We need the top plate of a quadcopter's frame. Measure from the rotors' centre, y aft.

Lift presses four arm blocks inward along the diagonals, 1.3 kN each; their M4 threads are 131 and 152 mm out, 15.5 either side. Legs: M4 at x ±92.8 and ±118.8, y ±25. Posts: M3 at x ±30, y -158, ±66, 206. Receiver: M3 at (±12, 92). Walls, 2 mm thick, have 23.6 mm tabs at (±130, ±55) lengthwise and (±40, ±110) crosswise.

The cover above has a 2 mm wall and outer corners at (±70, -178), (±99, -138), (±149, -88), (±142, 0), (±149, 88), (±99, 138), (±74, 226). Its M3 screws need threads at (±75, -141), (±123, 0), (±108, 68), (±45, 200).

A 100 x 104 mm power board lies centrally underneath and must lift out. Yearly need: 100.

Phenolic laminate, 3 mm thick, carries 1.3 kN from each arm at 27 N/mm² on its four M4 holes. It is routed, since 100 plates with this many holes don't justify a tool.

The outline follows the cover 3 mm inside its outer edge. That leaves 1 mm to the cover's wall, and room along the plate's edge for a seal.

A hatch of 106 x 110 mm in the middle lets the power board out with 3 mm to spare on each side. At mid-length about 82 mm of plate remains on each side of it, net of the cover's screw hole, to carry the arms' thrust across, and its corners have an 8 mm radius to keep stress down.

Laminate this thin holds threads badly, so the cover's eight holes are 4.2 mm, for M3 press nuts fitted from below. The wall slots have 0.2 mm of play and round ends.

CAD program (CadQuery, mm):

```python
"""Upper plate."""

import math
import cadquery as cq

ARM_Z = 511
ARM_ANGLES = (225, 315, 45, 135)  # front right, front left, rear left, rear right
PLATE_T, WALL_T = 3, 2
FRAME_GAP = 46
LOWER_Z = ARM_Z - FRAME_GAP / 2 - PLATE_T  # underside of the frame's lower plate
SIDE_WALL_X = 130
SIDE_TAB_Y = 55
END_WALL_Y = 110
END_TAB_X = 40
TAB_L, TAB_PLAY = 24, 0.2
HATCH = (106, 110)
DECK_POST, NOSE_POST = (30, 66), (30, 158)  # frame standoffs
TAIL_EXTRA, TAIL_FLARE, TAIL_BLEND = 48, 1.06, (138, 170)  # for the battery the tail is longer and wider than the nose; where that sets in
HARNESS_HOLE, HARNESS_HOLE_D = (0, -128), 16
COVER_T = 2
CANOPY_RIM = [(70, 178), (99, 138), (149, 88), (142, 0)]  # the tail is the nose drawn out
CANOPY_SCREWS = [(side * x, y) for x, y in ((75, -141), (123, 0), (108, 68), (45, 152 + TAIL_EXTRA)) for side in (1, -1)]
HINGE_R = 205
ROOT_SCREWS = [(x, y) for x in (-74, -53) for y in (15.5, -15.5)]
SKID_X = 276
LEG_SPLAY = 20
CAP_D = 35
SKID_Z = CAP_D / 2
LEG_SPAN = (LOWER_Z - SKID_Z) / math.cos(math.radians(LEG_SPLAY))
LEG_X = SKID_X - LEG_SPAN * math.sin(math.radians(LEG_SPLAY))  # where the leg's axis meets the lower plate
BRACKET_SCREWS = [(x, y) for x in (13, -13) for y in (25, -25)]
RECEIVER_Y, RECEIVER_POST_X = 92, 12  # its compass stands over the tail, far from the battery's leads
CLEAR = {2: 2.4, 2.5: 2.9, 3: 3.4, 4: 4.5, 5: 5.5}
CLINCH = {3: (4.2, 6.3, 1.5), 4: (5.4, 7.9, 2)}  # press nuts: hole, body, height


def four(x, y):
    return [(x, y), (-x, y), (-x, -y), (x, -y)]


def along_arm(r, across, angle=45):
    a = math.radians(angle)
    return (r * math.cos(a) - across * math.sin(a), r * math.sin(a) + across * math.cos(a))


def whole(quarter):
    """The anticlockwise outline of a quarter that runs from the nose to the side."""
    half = [(x, -y) for x, y in quarter if y] + quarter[::-1]
    return half + [(-x, y) for x, y in half[::-1]]


def tailed(points):
    """The points with those of the tail drawn out over the battery."""
    shares = [min(max((y - TAIL_BLEND[0]) / (TAIL_BLEND[1] - TAIL_BLEND[0]), 0), 1) for x, y in points]
    return [(x * TAIL_FLARE ** share, y + TAIL_EXTRA * share) for (x, y), share in zip(points, shares)]


def inset(points, distance):
    """An anticlockwise outline with each side moved inward."""
    moved = []
    for before, corner, after in zip(points[-1:] + points[:-1], points, points[1:] + points[:1]):
        a, b = (cq.Vector(p[1] - q[1], q[0] - p[0]).normalized() for p, q in ((before, corner), (corner, after)))
        place = cq.Vector(*corner) + (a + b) * (distance / (1 + a.dot(b)))
        moved.append((place.x, place.y))
    return moved


SIDE_TABS, END_TABS = four(SIDE_WALL_X, SIDE_TAB_Y), four(END_TAB_X, END_WALL_Y)
STANDOFFS = four(*DECK_POST) + [(x, y + TAIL_EXTRA * (y > 0)) for x, y in four(*NOSE_POST)]
ROOT_HOLES = [along_arm(HINGE_R + x, y, a) for a in ARM_ANGLES for x, y in ROOT_SCREWS]
LEG_HOLES = [(side * (LEG_X + x), side * y) for side in (1, -1) for x, y in BRACKET_SCREWS]
RECEIVER_POSTS = [(side * RECEIVER_POST_X, RECEIVER_Y) for side in (1, -1)]
CANOPY_OUTLINE = tailed(whole(CANOPY_RIM))
UPPER_OUTLINE = inset(CANOPY_OUTLINE, COVER_T + 1)


def frame_plate(outline):
    """The outline with the slots for the walls and the holes for arm blocks, legs and posts.
    The frame's lower plate has the same holes; leads pass its 16 mm hole, but none pass the one here."""
    slot_w = WALL_T + TAB_PLAY
    return (
        cq.Workplane("XY")
        .polyline(outline).close().extrude(PLATE_T)
        .edges("|Z").fillet(3.5)
        .pushPoints(SIDE_TABS).slot2D(TAB_L + slot_w, slot_w, 90).cutThruAll()
        .pushPoints(END_TABS).slot2D(TAB_L + slot_w, slot_w).cutThruAll()
        .pushPoints(ROOT_HOLES + LEG_HOLES).circle(CLEAR[4] / 2).cutThruAll()
        .pushPoints(STANDOFFS).circle(CLEAR[3] / 2).cutThruAll()
        .pushPoints([HARNESS_HOLE]).circle(HARNESS_HOLE_D / 2).cutThruAll()
    )


hatch = (
    cq.Workplane("XY")
    .box(*HATCH, PLATE_T, centered=(True, True, False))
    .edges("|Z").fillet(8)
)

plate = (
    frame_plate(UPPER_OUTLINE)
    .pushPoints(RECEIVER_POSTS).circle(CLEAR[3] / 2).cutThruAll()
    .pushPoints(CANOPY_SCREWS).circle(CLINCH[3][0] / 2).cutThruAll()
    .cut(hatch)
)

result = plate
```
